Rotor gusts under a toy aircraft's cover disturb the air-pressure sensor that holds its height. A shield must calm these gusts while letting slow pressure changes through.

Take the sensor's centre on the board's upper face as datum, in mm:

- The sensor is 2.5 in x, 2 in y and 0.95 high. Its 0.3 vent opens upward at x = 0.625, y = 0.
- An aerial wire, 0.5 thick, rises at (3, −3.9). It bends toward +y and passes the sensor at x = 2.8 to 3, 3 above the board.
- The cover's inner face is about 8 above the board.
- Nothing may block the vent, and the shield must stay put through crashes.
- It is placed by hand, in dry rooms at 10 to 35 °C.

The yearly need is 200,000 pieces.

Open-cell foam slows a gust but still passes the steady pressure. A pad can be die cut from strip, with no mould.

The pad is 4 × 5 mm and 3 mm thick. Across x it covers the sensor by 0.75 mm a side, yet stays at least 0.5 mm from the aerial. Along y it runs 1.5 mm past each end of the sensor. The board lies 0.95 mm below those ends, and they are only half as long as the foam is thick. Bent down, they would keep about 0.55 mm each to stick by, and the foam would pull them up again, so a pad without tape could not be trusted to stay put in a crash. A band of double-sided foam tape, 0.8 mm thick and 1.2 mm wide, therefore lies under each end, 0.3 mm clear of the sensor; it is laid on the strip before cutting. The two bands stick by about 9 mm² in all. Pad and tape weigh under 10 mg, so even a knock of 1000 times gravity pulls with only 0.1 N, or about 0.01 N/mm²; tape and foam bear some ten times that. The pad stays nearly flat and presses 0.15 mm onto the sensor, and its middle lies dry over the vent, so no adhesive can close it.

On top of the sensor the pad reaches about 4 mm above the board, roughly half the height to the cover, so the cover does not squeeze its cells shut. Corners of 0.6 mm radius leave no sharp points to lift. How well it damps gusts must be tested in flight.

The part in FreeCAD (millimetres):

```python
"""Barometer foam. Lies over the sensor and sticks to the board by the tape under its two ends only, so that the vent stays open.
Here z = 0 is the pad's underside, on top of the sensor, 0.95 above the board."""

import FreeCAD as App
import Part
from FreeCAD import Vector

FOAM, FOAM_CORNER = (4, 5, 3), 0.6
TAPE_W, TAPE_T = 1.2, 0.8  # double-sided foam tape under each end, 0.15 short of the board until the pad is pressed down

foam = Part.makeBox(FOAM[0], FOAM[1], FOAM[2] + TAPE_T, Vector(-FOAM[0] / 2, -FOAM[1] / 2, -TAPE_T))
foam = foam.makeFillet(FOAM_CORNER, [e for e in foam.Edges if e.BoundBox.ZLength > FOAM[2]])

# the gap between the two bands of tape
gap = FOAM[1] - 2 * TAPE_W
foam = foam.cut(Part.makeBox(2 * FOAM[0], gap, TAPE_T, Vector(-FOAM[0], -gap / 2, -TAPE_T)))

result = foam
Part.show(result)
```
